- Rim at each end of an automatic vehicle's floor plate; it carries a bought safety edge that senses contact.
- Datum: the vehicle's middle at floor level.
- Floor plate: z = 25 to 33, with sides at x = ±310, corners of R70 centred at x = ±240 and 325 mm ahead, and a nose of R620 centred 170 mm behind the middle. It is welded to this part.
- Wheel openings begin 92 mm from the middle. Body covers start at z = 66.
- The safety edge bears on this part from z = 27 to 63. Its rail has M4 threads at z = 45: at ±5 and ±17 degrees on the nose, and on each corner 35 degrees from straight ahead. The screws come from inside.
- Its lead comes through at 14 degrees to the right, in a grommet for a 14 mm hole.
- Load: 745 kg touching a wall at 0.1 m/s, 3.7 J.
- 600 a year, two to a vehicle.

The plate's edge fixes the line, so the part is a laser-cut strip with its holes already in, rolled to two corners and a nose and then welded on. Mild steel 3.04 mm thick rolls easily and welds well to the plate.

The strip starts level with the plate's underside and rises to z = 64, 2 mm below the covers. That leaves 31 mm standing above the plate, enough for screw heads at z = 45 to clear it.

Its legs run back along the sides to 98 mm from the middle, 6 mm short of the wheel openings. As an upright flange they stiffen the plate's rim over that whole length.

The six screw holes are 4.5 mm, and the lead has its 14 mm hole. The strip's edges are broken by 0.2 mm, since hands reach under here.

The part in build123d (millimetres):

```python
"""Skirt."""

import math
from build123d import *

def polar(r, angle, centre=(0, 0)):
    return (centre[0] + r * math.cos(math.radians(angle)), centre[1] + r * math.sin(math.radians(angle)))


T3 = 3.04
T8 = 7.94
CLEAR = {3: 3.4, 4: 4.5, 5: 5.5, 6: 6.6, 8: 9, 10: 11}
EDGE_BREAK = 0.2  # on cut edges that a hand meets; pieces too large for the tumbler are brushed
HALF_W, HALF_L, END_R, CORNER_R = 320, 460, 630, 80
CORNER_X, END_Y = HALF_W - CORNER_R, END_R - HALF_L
END_ANGLE = math.degrees(math.asin(CORNER_X / (END_R - CORNER_R)))
CORNER_Y = (END_R - CORNER_R) * math.cos(math.radians(END_ANGLE)) - END_Y
BUMPER_Z0 = 27
BUMPER_Z1 = 63
EDGE_HOLE = 14
EDGE_SCREW_ANGLES = (5, 17)
EDGE_CORNER_ANGLE = 55
FLOOR = 33  # top of the base plate
BASE_INSET, SKIRT_Z, SKIRT_END = 10, 64, 98
HUNG = (Align.CENTER, Align.CENTER, Align.MAX)
UP = (0, 0, 1)
LEFT = (1, 0, 0)
RIGHT = (-1, 0, 0)
BACK = (0, 1, 0)


def facing(point, way, x=None):
    """A place at point whose Z points that way."""
    return Plane(point, x_dir=x or (BACK if abs(way[0]) > 0.9 else LEFT), z_dir=way).location


def holes(d, depth, places, sink=0):
    """Drills the piece being built at each place, against its Z."""
    with Locations(*places):
        Cylinder(d / 2, depth, align=HUNG, mode=Mode.SUBTRACT)
        if sink:
            Cone(d / 2, sink / 2, (sink - d) / 2, align=HUNG, mode=Mode.SUBTRACT)


def break_edges(cuts):
    """Breaks the edges round these faces or openings of the piece being built."""
    chamfer([edge for cut in cuts for edge in cut.edges()], EDGE_BREAK)


def end_faces(piece, axis):
    first, *_, last = piece.faces().filter_by(axis).sort_by(axis)
    return first, last


def plan(inset, spread=0):
    """The vehicle's outline from above, inset from the foot of the body covers. Wider corners set its sides out by spread."""
    (x, y), w = polar(CORNER_R - inset, 90 - END_ANGLE, (CORNER_X, CORNER_Y)), HALF_W - inset + spread
    wider = spread / (1 - math.sin(math.radians(END_ANGLE)))
    corner, side = CORNER_R - inset + wider, CORNER_Y - wider * math.cos(math.radians(END_ANGLE))
    with BuildSketch(mode=Mode.PRIVATE) as sketch:
        with BuildLine():
            for k in (1, -1):
                Line((k * w, -k * side), (k * w, k * side))
                RadiusArc((k * w, k * side), (k * x, k * y), -corner)
                RadiusArc((k * x, k * y), (-k * x, k * y), inset - END_R)
                RadiusArc((-k * x, k * y), (-k * w, k * side), -corner)
        make_face()
    return sketch.sketch


def on_end(angle):
    return Pos(0, END_Y) * Rot(0, 0, angle - 90) * Pos(END_R, 0)


def on_corner(angle, side=-1):
    return Pos(side * CORNER_X, -CORNER_Y) * Rot(0, 0, side * (90 - angle) - 90) * Pos(CORNER_R, 0)


EDGE_Z, SKIRT_FACE = (BUMPER_Z0 + BUMPER_Z1) / 2, BASE_INSET - T3
EDGE_SEAT = facing((-SKIRT_FACE, 0, EDGE_Z), RIGHT)
EDGE_LEAD = on_end(-14) * EDGE_SEAT
EDGE_SCREWS = [on_end(k * angle) * EDGE_SEAT for k in (-1, 1) for angle in EDGE_SCREW_ANGLES] + [on_corner(EDGE_CORNER_ANGLE, k) * EDGE_SEAT for k in (-1, 1)]

with BuildPart() as skirt:
    with BuildSketch(Plane.XY.offset(FLOOR - T8)):
        add(plan(BASE_INSET - T3))
        add(plan(BASE_INSET), mode=Mode.SUBTRACT)
    extrude(amount=SKIRT_Z - FLOOR + T8, dir=UP)
    split(bisect_by=Plane.XZ.offset(SKIRT_END))
    break_edges([*end_faces(skirt, Axis.Z), *skirt.faces().filter_by(Axis.Y)])
    holes(EDGE_HOLE, T3 + 2, [EDGE_LEAD * Pos(0, 0, T3 + 1)])
    holes(CLEAR[4], T3 + 2, [at * Pos(0, 0, T3 + 1) for at in EDGE_SCREWS])

result = skirt.part
```
